A small indoor walking robot stands on four legs like this at its corners, which makes 40 a year. Measure from the hip pin, x outwards and z up. The hinge fork ends in a shoulder 6.35 mm across at x 9.5, followed by a spigot 4.65 mm in diameter and 10 mm long. The spigot has a 2 mm cross hole at x 16.5, to be reached from below.

The foot is a rubber grommet with a 5.6 mm bore, 6.4 mm high, standing on the floor at x 88, z −64. A vertical 1.6 mm wire at x 23 swings the leg 24 degrees each way and turns in it, with about 5 N in walking and 24 N if the foot is blocked. The foot carries up to 2.7 N.

One bent tube can be socket, arm and shin at once. I choose copper, 6.35 mm outside with a 0.8 mm wall. Its 4.75 mm bore leaves 0.05 mm all round the spigot for soft solder, and the outside stretches the grommet enough to hold it.

The single right-angle bend has a 22 mm radius, about 3.5 diameters, which a hand bender makes without kinking the wall. The tube stops 1.5 mm above the floor, so rubber and not copper touches it.

The wire runs in a 1.7 mm hole through both walls. There the foot's weight gives 2.7 N × 65 mm over about 10.6 mm³, or 17 MPa. A blocked foot bends the tube sideways with 410 N mm over about 17 mm³, or 24 MPa. Its 6.3 N also acts 64 mm below the tube's axis and twists the tube with 400 N mm, or 12 MPa in shear, which makes 31 MPa together. Soft copper tube yields at about 60 MPa, so it bears both loads. A 2.05 mm hole in the lower wall takes a dowel that fixes the fork's angle while it is soldered.

The model, in CadQuery:

```python
"""Corner leg."""

import cadquery as cq

TUBE_D, TUBE_WALL, LEG_OUT, LEG_BEND_R, TUBE_END_Z = 6.35, 0.8, 88, 22, 1.5
HIP_Z = 64
CRANK = 23  # hip pin to the wire that swings the leg
FORK_L = 9.5
DOWEL_TUBE_HOLE = 2.05
CORNER_DOWEL = 16.5
WIRE_HOLE = 1.7

leg_line = (
    cq.Workplane("XZ")
    .moveTo(FORK_L, 0)
    .lineTo(LEG_OUT - LEG_BEND_R, 0)
    .tangentArcPoint((LEG_OUT, -LEG_BEND_R), relative=False)
    .lineTo(LEG_OUT, TUBE_END_Z - HIP_Z)
)

tube = (
    cq.Workplane("YZ", origin=(FORK_L, 0, 0))
    .circle(TUBE_D / 2)
    .circle(TUBE_D / 2 - TUBE_WALL)
    .sweep(leg_line)
)

wire_hole = (
    cq.Workplane("XY", origin=(CRANK, 0, 0))
    .circle(WIRE_HOLE / 2)
    .extrude(TUBE_D, both=True)
)
dowel_hole = (
    cq.Workplane("XY", origin=(CORNER_DOWEL, 0, 0))
    .circle(DOWEL_TUBE_HOLE / 2)
    .extrude(-TUBE_D)
)

result = tube.cut(wire_hole).cut(dowel_hole)
```
